Chain tension in a field robot is set by idler wheels that move up and down. This part carries one idler. Distances are from the face it is bolted to.

- That face belongs to 7 mm of sheet with an upright slot, 9 mm wide. An M8 screw comes through it from behind and reaches 14 mm past the face.
- The idler turns on a ball bearing, 10 x 22 x 6, inner ring 13.8 across, which lies from 28.5 to 34.5. The idler's hub, with a bore of 19.5, begins at 23.5.
- The chain runs at 31.9. When it is worn and fully taken up it can push with 1,150 N, mostly up or down.
- While the M8 screw is tightened, the part must be kept from turning; the only access is from above, between the idler's hub and a flange of the sheet, which roofs the first 20 mm from the face.
- Wet soil and chain oil. 160 a year.

Everything here is round and on one axis, so the pin is turned, from stainless 303 because of the wet.

Its foot is 20 mm across and bridges the 9 mm slot. The chain's 1,150 N at 31.9 mm tips it with 36.7 N m, which needs about 4,100 N of clamping at 8.9 mm, where the foot's edge meets the slot; an M8 screw gives some 16 kN, and its friction, about 2.4 kN, also stops the pin from sliding. The thread is 17 mm deep for 14 mm of screw.

Above the foot a cone leads to a 13.5 mm shank. Where the cone ends, 24.6 mm from the chain, the drilled section sees 28.3 N m, about 134 MPa. The shank's end is the bearing's shoulder and stays inside the 13.8 mm inner ring. The journal is 9.99 mm, with a groove for a clip behind the bearing.

Two flats, 12 mm across, run 11 mm back from the shoulder. The idler's hub hides part of them and leaves 6 mm, of which the flange above roofs 2.5. A spanner let straight down has 3.5 mm, so it must be a flat one, 3 mm thick.

CAD program (build123d, mm):

```python
"""Idler pin."""

from build123d import *

LOW = (Align.CENTER, Align.CENTER, Align.MIN)
HIGH = (Align.CENTER, Align.CENTER, Align.MAX)
SIDES = (1, -1)  # of the two flats
PLATE = 3.0
SPROCKET_L = 18
TOOTH_W = 5.3
RAIL_Y = 104  # back of the 7 mm sheet, from the robot's middle
SHORT_ROW = 109.5
LONG_ROW = SHORT_ROW + SPROCKET_L
COLLAR_Y = LONG_ROW + SPROCKET_L
LONG_PLANE = COLLAR_Y - TOOTH_W / 2
BALL_BEARINGS = {6805: (25, 28.8, 37, 7), 6900: (10, 13.8, 22, 6)}  # bore, inner ring, outside, width
IDLER_L = 11
IDLER_W = BALL_BEARINGS[6900][3]
IDLER_Y = LONG_PLANE + TOOTH_W / 2 - IDLER_L
IDLER_PLATE = (88, 54, 4)
PIN_Y = RAIL_Y + PLATE + IDLER_PLATE[2]
PIN_FOOT, PIN_D, PIN_TAP, PIN_DRILL, CLIP_GROOVE = (20, 4), 13.5, 17, 21, (8, 1.05)
PIN_JOURNAL, PIN_SHOULDER = BALL_BEARINGS[6900][0] - 0.01, IDLER_Y + IDLER_L - IDLER_W - PIN_Y  # g6
PIN_GROOVE = PIN_SHOULDER + IDLER_W + 0.15
PIN_L = PIN_GROOVE + CLIP_GROOVE[1] + 1.8
PIN_FLATS, PIN_FLATS_L = 12, 11  # a spanner from above holds the pin while its screw is tightened


def blind(places, d, tapped, drill, drilled):
    """Tapped holes that end in the narrower drilled bore."""
    with Locations(*places):
        Cylinder(d / 2, tapped, align=HIGH, mode=Mode.SUBTRACT)
        Cylinder(drill / 2, drilled, align=HIGH, mode=Mode.SUBTRACT)


def block(length, width, z0, z1, at=(0, 0), mode=Mode.ADD):
    with Locations((*at, min(z0, z1))):
        Box(length, width, abs(z1 - z0), align=LOW, mode=mode)


def outline(plane, *corners):
    with BuildSketch(plane) as sketch:
        with BuildLine():
            Polyline(*corners, close=True)
        make_face()
    return sketch.sketch


def turned(*profile):
    """Adds a solid of revolution about z from (radius, z) corners."""
    revolve(outline(Plane.XZ, *profile), Axis.Z)


(foot, height), r, journal, groove, after = PIN_FOOT, PIN_D / 2, PIN_JOURNAL / 2, CLIP_GROOVE[0] / 2, PIN_GROOVE + CLIP_GROOVE[1]
with BuildPart() as pin:
    turned((0, 0), (foot / 2, 0), (foot / 2, height), (r, height + foot / 2 - r), (r, PIN_SHOULDER), (journal, PIN_SHOULDER), (journal, PIN_GROOVE), (groove, PIN_GROOVE), (groove, after),
           (journal, after), (journal, PIN_L - 0.5), (journal - 0.5, PIN_L), (0, PIN_L))
    for s in SIDES:
        block(PIN_D, PIN_D, PIN_SHOULDER - PIN_FLATS_L, PIN_SHOULDER, (s * (PIN_FLATS + PIN_D) / 2, 0), Mode.SUBTRACT)
    blind([Rot(180, 0, 0)], 8, PIN_TAP, 6.8, PIN_DRILL)

result = pin.part
```
